Base of a palm-sized indoor toy car, carrying drive, battery and sensors; 200,000 a year. Positions in mm from the floor midway between the wheels, y rearward:
- Ø2 axles at y ±19 and Ø1.5x30 gear pins at y 0 and ±7.6, all at z 15.25.
- Gears on these, up to Ø12.9, lie between x 6.4 and 13.8 on each side. Their hubs start at x ±6.4, but at ±8.35 on the middle pin, and at 10.3 and −10.3 at (10.3, −7.6) and (−10.3, 7.6).
- Two 12x10 motors above, axes y ±9.9, z 22.7.
- Gearbox cover meets it at z 15.25: screws (±18.5, 0), (0, −19.9), (0, 23.7); Ø2 locating holes (±22, 0).
- Body posts end at (±19.9, −38, 13) and (±17.6, 37.6, 15.25), pressing 40 and 15 N each.
- Ø30.8 tyres reach inward to x ±16.4.
- Ø3 floor lenses at x ±4.5, y −31 and −26.4; sensor screws (±10.6, −30.4, 10), (0, −38.7, 13), the last into the front sensor holder's block, 4.2 wide.
- Cell 20x6x27 upright, centre y 30.2.
- Charge board 26.6x1 at y 35.9: USB-C (−5.5, 38.5) and switch (5.8, 38.8) face down, Ø3 lamps (±8.4, z 15.8) rearward.

Everything has to drop in from above, so the chassis is an open tub that ends at axle height, with half of each shaft's seat in its rim. That also lets it be moulded in ABS without slides, which suits the volume.

The tub is 30.6 mm wide with 1.3 mm walls, and its belly lies 4.5 mm above the floor. The axles get 2.2 mm bores. The pins lie in pockets 30.2 mm long, which stop their ends.

The tyres leave 7.2 mm between them. A wing 5.4 mm wide passes through on each side and carries the cover's outer screw and a tapered peg.

The front body posts stand outside the tub and press with 40 N. A gusset 1.8 mm thick runs from each to the tub's corner, about 5.5 mm deep at the wall, which keeps the stress near 22 MPa.

Shrouds surround the floor lenses. Ribs hold the cell and the charge board, and two cheeks take a finger's push off the switch's pins.

The model, in build123d:

```python
"""Chassis."""

import functools
import math
from build123d import *

DRAFT = 1  # outer walls of mouldings
RIB_DRAFT = 0.7  # ribs, bosses and bores
WALL = 1.3  # chassis, cover and wheels
RIB = 1.1
PLAY = 0.2  # running fits in mouldings
LEAD_IN = 0.3
WHEELBASE = 38
TYRE_D = 30.5
AXLE_Z = TYRE_D / 2
SHELL_WALL = 1.6
DOME_Z = 9
HEAD_Y = -17
HEAD = dict(height=38.7, reach=(26.3, 27.7, 21.5), steep=(4, 3.7, 2.1), crown=2.7, corner=(4.9, 5))
BACK_Y = 17
BACK = dict(height=41, reach=(26, 36.4, 27.6), steep=(4.4, 2.3, 2.1), crown=2, corner=(5.4, 4))
ARCH_D = 32.3  # 0.6 is left over a fitted, loaded tyre
FINE_MODULE = 0.4  # the two fast stages
MOTOR_PINION = (8, FINE_MODULE, 0.4)  # teeth, module and shift
FIRST_WHEEL = (31, FINE_MODULE, -0.4)
FIRST_PINION = (9, FINE_MODULE, 0.4)
CENTRE_WHEEL = (29, FINE_MODULE, -0.4)
IDLER_Y = FINE_MODULE * (FIRST_PINION[0] + CENTRE_WHEEL[0]) / 2
MOTOR_ANGLE = 73  # above the first gear
MOTOR_REACH = FINE_MODULE * (MOTOR_PINION[0] + FIRST_WHEEL[0]) / 2
MOTOR_Y = IDLER_Y + MOTOR_REACH * math.cos(math.radians(MOTOR_ANGLE))
MOTOR_Z = AXLE_Z + MOTOR_REACH * math.sin(math.radians(MOTOR_ANGLE))
CENTRE_X = (8.35, 8.5, 9.9, 13.8)
IDLER_X = (10.3, 10.45, 13.65, 13.8)  # hub, wheel, wheel, hub
PIN_D = 1.5
PIN_L = 30
PIN_BAND = 0.1  # plus or minus, on a pin's length, and its room at each end in the chassis
AXLE_D = 2
AXLE_SAG = 0.06  # the bores are offset by this much, so that a loaded axle lies level
MOTOR_D = 12
MOTOR_FLATS = 10
MOTOR_FIT = 0.04  # in its seat
BELLY_Z = 4.5
FLOOR_Z = BELLY_Z + WALL
BOX_X = 15.3
TUB_Y = (-35, 42.2)
TUB_R = (2.2, 5)
BELLY_R = (1.5, 0.5)  # outside and inside
BOX_Y = 27
END_WALL = 1  # of the gearbox, round the axle gears
NOTCH = (8.8, -23.2)  # the gearbox's front steps back over the floor sensors
FLANGE_X = 15.9
FLANGE_Y = 23
FLANGE_T = 1.9
BEARING_X = (5.1, 6.2)  # inner bearing walls
GEAR_LEAD = 0.4  # lead-in of the side walls and the thrust ribs
SEAT_LEAD = 0.25  # lead-in of the shafts' seats, the inner walls and the motors' stops
CRADLE_X = 2.9
CRADLE_Y = 17.5
CRADLE_Z = MOTOR_Z - 2.5  # the chassis's half of each cradle ends here, and the cover's just above
DECK_Z = 13  # top of the front deck
DECK_GAP = 0.3
BAY_Z = 6.5  # above this the front bay's walls are thickened out to the flanges
DECK_PAD = (11, 2.6)  # from this x outward the decks are this thick, under the shell's bosses
ARCH_Y = (WHEELBASE + ARCH_D) / 2 + 0.2
WING = (23.9, 5.4)  # between the wheels: reach and width
GUSSET = (2.3, 7.3, 3.2, 1.8)  # under the front deck: tip and root from the screw, depth at the tip, thickness
COVER_SCREW_X = 18.5
END_SCREW_Y = (NOTCH[1] + WALL + 2, BOX_Y - WALL - 2)  # they draw the cover down beside the axles
WELL_D = 4.4
COVER_PEG = (22, 1.8, 4.5)  # x, diameter and height: it guides the cover before the motors reach the gears
WHEEL_WELLS = [(-32.4, -3.8), (3.8, 34.2)]  # from y to y
GUARD_Y = (33.8, 34.7)  # wall behind the cell
GUARD_TOP = (10.4, 18)  # half width and top of its middle, which keeps the lamps' leads off the pouch
SLOT_X = 12.5
SHORT_SCREW = 5
LONG_SCREW = 6
PILOT_D = 1.6
CLEAR_D = 2.3
BOSS_D = 4.2
SHELL_BOSSES = [(19.9, -38, DECK_Z), (17.6, 37.6, AXLE_Z)]  # front and rear, on each side
LENS_5 = (5, 5, 8.6)  # rimless, which leaves room for a wall between the two of a pair
LENS_3 = (3, 3.8, 5.2)
LENS_FLANGE = 1
LENS_PLAY = 0.3
FRONT_LENS_Y = -42.4  # tips
FLOOR_LENS_Z = 4.8
FLOOR_Y = -28.7
FLOOR_LENSES = (9, 4.6)  # between the pairs, and within a pair
FRONT_BOARD_Y = FRONT_LENS_Y + LENS_5[2]
FLOOR_BOARD_Z = FLOOR_LENS_Z + LENS_3[2]
HOLDER_SCREW = 4.9  # the upright screw, from the front board
HOLDER_BLOCK = (4.2, 2.8, 7.2)  # round it: width, top, end
LAMP_X = 8.4
LAMP_Z = 15.8
BOARD_T = 1
FLOOR_SCREWS = [(-10.6, -1.65), (10.6, -1.65)]
FLOOR_SEATS = [(side * FLOOR_LENSES[0] / 2, way * FLOOR_LENSES[1] / 2) for side in (1, -1) for way in (-1, 1)]
CHARGE_Y = 35.9
USB_AT = (5.5, 2.3)
SWITCH_AT = (-5.8, 3.4)
USB = (8.94, 3.16, 6.8)  # USB type C receptacle: width, height, length
USB_Y = CHARGE_Y + BOARD_T + USB[1] / 2
USB_RECESS = (13, 7, 0.3)  # in the belly, for a type C plug's 12.35 x 6.5 body
SWITCH = (8.5, 3.5, 3.7)  # SS12D00, lying on its side
SWITCH_LEVER = (2, 1.5, 4)
SWITCH_TRAVEL = 2
CELL = (20, 6, 27)  # 602030 pouch, standing
LOW = (Align.CENTER, Align.CENTER, Align.MIN)
HIGH = (Align.CENTER, Align.CENTER, Align.MAX)
SIDES = (1, -1)


def tan(angle):
    return math.tan(math.radians(angle))


def polar(radius, angle):
    return radius * math.cos(math.radians(angle)), radius * math.sin(math.radians(angle))


def outline(*points):
    with BuildSketch() as shape:
        with BuildLine():
            Polyline(*points, close=True)
        make_face()
    face = shape.face()
    return face if face.normal_at().Z > 0 else -face


def span(x0, x1, y0, y1):
    return outline((x0, y0), (x1, y0), (x1, y1), (x0, y1))


def turned(points):
    """A solid of revolution about z from its half section."""
    with BuildPart() as body:
        with BuildSketch(Plane.XZ):
            add(outline(*points))
        revolve(axis=Axis.Z)
    return body.part


def post(x, y, z, height, d=BOSS_D):
    """A drafted boss whose free end is at z; its root lies `height` below (above, if negative)."""
    return Pos(x, y, z) * turned([(0, 0), (d / 2, 0), (d / 2 + abs(height) * tan(RIB_DRAFT), -height), (0, -height)])


def pilot_hole(depth):
    """A drafted pilot hole with its lead-in, from z = 0 down."""
    hole = PILOT_D / 2
    return turned([(0, 0), (hole + LEAD_IN, 0), (hole, -LEAD_IN), (hole - depth * tan(RIB_DRAFT), -depth), (0, -depth)])


def fin(x0, x1, y0, y1, z, height, draft=RIB_DRAFT, lead=0):
    """A drafted rib whose free edge, at z, has these sizes and is bevelled by `lead`; its root lies `height` below (above, if negative)."""
    edge = [(z, -2 * lead), (z - math.copysign(2 * lead, height), 0)] if lead else [(z, 0)]
    with BuildPart() as rib:
        for level, more in edge + [(z - height, 2 * abs(height) * tan(draft))]:
            with BuildSketch(Plane.XY.offset(level)):
                with Locations(((x0 + x1) / 2, (y0 + y1) / 2)):
                    Rectangle(abs(x1 - x0) + more, abs(y1 - y0) + more)
        loft(ruled=True)
    return rib.part


def both_sides(shape):
    """A feature of the left drive, and the same for the right one."""
    return [shape, shape.rotate(Axis.Z, 180)]


def mirrored(shape):
    return [shape, shape.mirror(Plane.YZ)]


def oval(half, front, rear, corner, count=40):
    """Points round a full oval; corner is its squareness at the front and at the rear."""
    points = []
    for k in range(count):
        c, s = polar(1, 90 + 360 * k / count)
        n = corner[s > 0]
        r = (abs(c) ** n + abs(s) ** n) ** (-1 / n)
        points.append((half * r * c, (rear if s > 0 else front) * r * s))
    return points


def loop(points):
    """The face inside a smooth closed curve."""
    return Face(Wire([Edge.make_spline(points, periodic=True, parameters=list(range(len(points) + 1)))]))


def dome_outline(z, height, reach, steep, crown, corner, wall=0):
    """A dome's outline at z above its base, or that of the room a wall further in."""
    u = z / (height - wall)
    sizes = [(size - wall - tan(DRAFT) * z) * (1 - u**n) ** (1 / crown) for size, n in zip(reach, steep)]
    return oval(*sizes, [2 + (n - 2) * (1 - u**3) for n in corner])


def motor_outline(grow=0):
    with BuildSketch() as shape:
        Circle(MOTOR_D / 2 + grow)
        Rectangle(2 * MOTOR_D, MOTOR_FLATS + 2 * grow, mode=Mode.INTERSECT)
    return shape.sketch


def motor_seats():
    with BuildPart() as seats:
        with BuildSketch(Plane.YZ):
            with Locations((MOTOR_Y, MOTOR_Z), (-MOTOR_Y, MOTOR_Z)):
                add(motor_outline(MOTOR_FIT))
        extrude(amount=CRADLE_X + RIB, both=True)
    return seats.part


def seat_mouth(x0, x1, y, r):
    """Flares a split seat of radius r toward the joint of the chassis and the cover."""
    with BuildPart() as mouth:
        for rise, half, more in ((-0.64 * r, 0.72 * r, -0.05), (0, r + SEAT_LEAD, SEAT_LEAD), (0.64 * r, 0.72 * r, -0.05)):
            with BuildSketch(Plane.XY.offset(AXLE_Z + rise)):
                add(span(x0 - more, x1 + more, y - half, y + half))
        loft(ruled=True)
    return mouth.part


def shaft_seats(pin_end):
    """Bores for the stub axles and seats for the gear pins; the chassis and the cover each have a half, and the chassis's stops the pins' ends."""
    axle_r, pin_r, axles, pins = (AXLE_D + PLAY) / 2, PIN_D / 2 + 0.02, (-WHEELBASE / 2, WHEELBASE / 2), (-IDLER_Y, 0, IDLER_Y)
    with BuildPart() as seats:
        for x0, x1, z in ((BEARING_X[0] - 0.5, BEARING_X[1] + 1, AXLE_Z + AXLE_SAG), (BOX_X - WALL - 1, FLANGE_X + 1, AXLE_Z - AXLE_SAG)):
            with BuildSketch(Plane.YZ.offset(x0)):
                with Locations(*[(y, z) for y in axles]):
                    Circle(axle_r)
            extrude(amount=x1 - x0)
            add([seat_mouth(x0, x1, y, axle_r) for y in axles])
        mirror(about=Plane.YZ)
        with BuildSketch(Plane.YZ):
            with Locations(*[(y, AXLE_Z) for y in pins]):
                Circle(pin_r)
        extrude(amount=pin_end, both=True)
        add([seat_mouth(-pin_end, pin_end, y, pin_r) for y in pins])
    return seats.part


def wall_lead_ins():
    """Bevels the side walls' inner edges, in the chassis and in the cover, where the gears come in."""
    face = BOX_X - WALL
    with BuildPart() as bevel:
        with BuildSketch(Plane.XZ):
            add(outline((face + GEAR_LEAD, AXLE_Z), (face - 0.1, AXLE_Z + 2 * GEAR_LEAD + 0.2), (face - 0.1, AXLE_Z - 2 * GEAR_LEAD - 0.2)))
        extrude(amount=BOX_Y - WALL - PLAY, both=True)
    return mirrored(bevel.part)


def thrust_rib(y, end):
    """Under a gear pin: its round nose, bevelled on top, meets a gear's hub at x = end."""
    top, start = AXLE_Z - PIN_D / 2 - 0.02, BEARING_X[0] + 0.2
    with BuildPart() as rib:
        for z, nose, grow in ((top, end - GEAR_LEAD, 0), (top - GEAR_LEAD, end, 0.01), (FLOOR_Z, end, 2 * (top - FLOOR_Z) * tan(RIB_DRAFT))):
            with BuildSketch(Plane(((start + nose) / 2, y, z))):
                SlotOverall(nose - start + grow, RIB + grow)
        loft(ruled=True)
    return rib.part


def tub(inset, z, radius):
    with BuildPart() as body:
        with BuildSketch(Plane.XY.offset(AXLE_Z)) as plan:
            add(span(inset - BOX_X, BOX_X - inset, TUB_Y[0] + inset, TUB_Y[1] - inset))
            fillet(plan.vertices().group_by(Axis.Y)[0], TUB_R[0] - inset)
            fillet(plan.vertices().group_by(Axis.Y)[-1], TUB_R[1] - inset)
        extrude(amount=z - AXLE_Z, taper=DRAFT)
        fillet(body.edges().group_by(Axis.Z)[0], radius)
    return body.part


def deck(form, y, z, keep):
    """A plate that fills the shell's skirt at height z, within the outline `keep`."""
    with BuildPart() as plate:
        with BuildSketch(Plane.XY.offset(z)) as plan:
            add(loop([(px, py + y, 0) for px, py in dome_outline(z - DOME_Z, wall=SHELL_WALL + DECK_GAP, **form)]))
            add(keep, mode=Mode.INTERSECT)
        extrude(amount=-WALL)
        with BuildSketch(Plane.XY.offset(z)):
            add(plan.sketch_local)
            Rectangle(2 * DECK_PAD[0], 4 * WHEELBASE, mode=Mode.SUBTRACT)
        extrude(amount=-DECK_PAD[1])
    return plate.part


@functools.cache
def chassis_room():
    """The hollow of the chassis with the holes through its floor."""
    lever_y = CHARGE_Y + BOARD_T + SWITCH[2] / 2
    with BuildPart() as room:
        add(tub(WALL, FLOOR_Z, BELLY_R[1]))
        with BuildSketch(Plane.XY.offset(FLOOR_Z)):
            with Locations((-USB_AT[0], USB_Y)):
                RectangleRounded(USB[0] + 0.6, USB[1] + 0.6, 1.5)
            with Locations((-SWITCH_AT[0], lever_y)):
                RectangleRounded(SWITCH_LEVER[0] + SWITCH_TRAVEL + 1, SWITCH_LEVER[1] + 1, 0.5)
            with Locations(*[(x, FLOOR_Y + y) for x, y in FLOOR_SEATS]):
                Circle((LENS_3[0] + LENS_PLAY) / 2)
        extrude(amount=-WALL)
    return room.part


def screw_wells():
    """Through the belly, up to the seats of the gearbox's two end screws."""
    depth = AXLE_Z - WALL - BELLY_Z
    with BuildPart() as wells:
        with Locations(*[(0, y, BELLY_Z) for y in END_SCREW_Y]):
            Cone(WELL_D / 2 + depth * tan(RIB_DRAFT), WELL_D / 2, depth, align=LOW)
    return wells.part


def deck_gusset():
    """From the tub's front corner to the head of the shell's front screw."""
    (x, y, z), (tip, root, depth, thick) = SHELL_BOSSES[0], GUSSET
    tall = z - FLOOR_Z
    with BuildPart() as gusset:
        add(fin(tip, root, -thick / 2, thick / 2, -tall, -tall))
        split(bisect_by=Plane((tip, 0, -depth), z_dir=(0.85, 0, 1)), keep=Keep.TOP)
    toward = math.degrees(math.atan2(TUB_Y[0] + 0.8 - y, BOX_X - 0.8 - x))
    return Pos(x, y, z) * Rot(0, 0, toward) * gusset.part


tall, inner = AXLE_Z - FLOOR_Z, BOX_X - WALL / 2
shroud_z, lens_r, well = FLOOR_BOARD_Z - LENS_FLANGE - PLAY, (LENS_3[0] + LENS_PLAY) / 2, WELL_D / 2 + RIB
cheek = SWITCH_AT[1] + SWITCH[1] / 2
with BuildPart() as cradle:
    add(fin(CRADLE_X - RIB / 2, CRADLE_X + RIB / 2, -CRADLE_Y, CRADLE_Y, CRADLE_Z, CRADLE_Z - FLOOR_Z))
    add(motor_seats(), mode=Mode.SUBTRACT)
    add([fin(0, 2 * CRADLE_X, y - 1, y + 1, AXLE_Z - 1, -9, DRAFT) for y in (-IDLER_Y, 0, IDLER_Y)], mode=Mode.SUBTRACT)  # the pins drop through
with BuildPart() as chassis:
    add(tub(0, BELLY_Z, BELLY_R[0]))
    add(mirrored(fin(BOX_X - 1, FLANGE_X - 0.15, TUB_Y[0] - 0.5, 0.5 - FLANGE_Y, BAY_Z, BAY_Z - AXLE_Z)))
    with BuildSketch(Plane.XY.offset(DECK_Z)):  # the front is lower, under the sensor board
        add(span(-2 * BOX_X, 2 * BOX_X, TUB_Y[0] - 1, WHEEL_WELLS[0][0]))
    extrude(amount=AXLE_Z - DECK_Z, mode=Mode.SUBTRACT)
    # decks, bearing flanges, and wings with the cover's screw bosses and pegs
    add(deck(HEAD, HEAD_Y, DECK_Z, span(-30, 30, -50, -ARCH_Y) + span(-BOX_X + 0.5, BOX_X - 0.5, -50, TUB_Y[0] + TUB_R[0])))
    add(mirrored(deck_gusset()))
    add(deck(BACK, BACK_Y, AXLE_Z, span(-30, 30, ARCH_Y, 50)))
    with BuildSketch(Plane.XY.offset(AXLE_Z)):
        Rectangle(2 * FLANGE_X, 2 * FLANGE_Y)
    extrude(amount=-FLANGE_T)
    with BuildSketch(Plane.XY.offset(AXLE_Z)):
        RectangleRounded(2 * WING[0], WING[1], 1)
    extrude(amount=-WALL)
    add(mirrored(post(COVER_SCREW_X, 0, AXLE_Z - LONG_SCREW, WALL - LONG_SCREW)))
    add(mirrored(Pos(COVER_SCREW_X, 0, AXLE_Z) * pilot_hole(LONG_SCREW - 0.8)), mode=Mode.SUBTRACT)
    peg, high = COVER_PEG[1] / 2, COVER_PEG[2]
    add(mirrored(Pos(COVER_PEG[0], 0, AXLE_Z) * turned([(0, 0), (peg, 0), (peg - high * tan(RIB_DRAFT), high - 2 * GEAR_LEAD), (peg - GEAR_LEAD, high), (0, high)])))
    add(chassis_room(), mode=Mode.SUBTRACT)
    add(wall_lead_ins(), mode=Mode.SUBTRACT)
    with BuildSketch(Plane.XZ.offset(-CHARGE_Y)):  # the lamps lie in the rear wall
        with Locations((-LAMP_X, LAMP_Z), (LAMP_X, LAMP_Z)):
            Circle((LENS_3[0] + LENS_PLAY) / 2)
    extrude(amount=CHARGE_Y - TUB_Y[1] - 1, mode=Mode.SUBTRACT)
    with BuildSketch(Plane((-USB_AT[0], USB_Y, BELLY_Z))):
        RectangleRounded(*USB_RECESS[:2], 1.5)
    extrude(amount=USB_RECESS[2], mode=Mode.SUBTRACT)
    # gear wells
    add(fin(-inner, inner, BOX_Y - END_WALL, BOX_Y, AXLE_Z, tall))
    add(fin(-NOTCH[0], NOTCH[0], NOTCH[1], NOTCH[1] + END_WALL, AXLE_Z, tall))
    add(mirrored(fin(NOTCH[0], NOTCH[0] + END_WALL, -BOX_Y, NOTCH[1] + END_WALL, AXLE_Z, tall)))
    add(mirrored(fin(NOTCH[0], inner, -BOX_Y, END_WALL - BOX_Y, AXLE_Z, tall)))
    add(mirrored(fin(*BEARING_X, NOTCH[1] + END_WALL / 2, BOX_Y - END_WALL / 2, AXLE_Z, tall, lead=SEAT_LEAD)))
    add(mirrored(cradle.part))
    add(both_sides(thrust_rib(0, CENTRE_X[0] - PLAY)) + both_sides(thrust_rib(-IDLER_Y, IDLER_X[0] - PLAY)))
    for y in END_SCREW_Y:
        add(fin(-well, well, y - math.copysign(well, y), y + math.copysign(BOSS_D / 2 + 0.5, y), AXLE_Z, tall))
    add(screw_wells(), mode=Mode.SUBTRACT)
    add(shaft_seats(PIN_L / 2 + PIN_BAND), mode=Mode.SUBTRACT)
    # shrouds and bosses of the floor sensors
    add(mirrored(fin(FLOOR_LENSES[0] / 2 - lens_r - 1, FLOOR_LENSES[0] / 2 + lens_r + 1, TUB_Y[0] + WALL / 2, NOTCH[1] + WALL / 2, shroud_z, shroud_z - FLOOR_Z)))
    with Locations(*[(x, FLOOR_Y + y, FLOOR_Z) for x, y in FLOOR_SEATS]):
        Cone(lens_r, lens_r + 0.06, shroud_z - FLOOR_Z, align=LOW, mode=Mode.SUBTRACT)
    for x, y in FLOOR_SCREWS:
        add(post(x, FLOOR_Y + y, FLOOR_BOARD_Z, FLOOR_BOARD_Z - FLOOR_Z))
        add(Pos(x, FLOOR_Y + y, FLOOR_BOARD_Z) * pilot_hole(SHORT_SCREW - BOARD_T + 0.5), mode=Mode.SUBTRACT)
    # ribs that keep the front holder square
    add(mirrored(fin(HOLDER_BLOCK[0] / 2 + 0.1, HOLDER_BLOCK[0] / 2 + RIB, FRONT_BOARD_Y - HOLDER_BLOCK[2], FRONT_BOARD_Y - 2.6, DECK_Z + 1, 1)))
    # pocket for the cell, and slots for the charge board
    with BuildPart(mode=Mode.PRIVATE) as guard:
        add(fin(-inner, inner, *GUARD_Y, GUARD_TOP[1], GUARD_TOP[1] - FLOOR_Z))
        add(mirrored(fin(GUARD_TOP[0], 2 * BOX_X, BOX_Y, CHARGE_Y, AXLE_Z, AXLE_Z - GUARD_TOP[1])), mode=Mode.SUBTRACT)
    add(guard.part)
    add(mirrored(fin(CELL[0] / 2 + 0.5, CELL[0] / 2 + 0.5 + RIB, BOX_Y - 0.5, GUARD_Y[0] + 0.5, AXLE_Z, tall)))
    add(mirrored(fin(SLOT_X, inner, GUARD_Y[0] + 0.5, CHARGE_Y - PLAY, AXLE_Z, tall)))
    add(mirrored(fin(SLOT_X, inner - 0.3, CHARGE_Y + BOARD_T + PLAY, CHARGE_Y + BOARD_T + PLAY + RIB, AXLE_Z, tall)))
    for side in SIDES:  # cheeks that take a finger's push off the switch's pins
        x = side * (SWITCH[0] / 2 + PLAY) - SWITCH_AT[0]
        add(fin(x, x + side * WALL, CHARGE_Y + BOARD_T + 0.4, TUB_Y[1] - WALL + 0.2, FLOOR_Z + cheek, cheek))
    seats = [(0, FRONT_BOARD_Y - HOLDER_SCREW, DECK_Z)] + [(0, y, AXLE_Z) for y in END_SCREW_Y]
    for x, y, z in seats + [(side * x, y, z) for x, y, z in SHELL_BOSSES for side in SIDES]:
        with Locations((x, y, z)):
            Cylinder(CLEAR_D / 2, DECK_PAD[1], align=HIGH, mode=Mode.SUBTRACT)

result = chassis.part
```
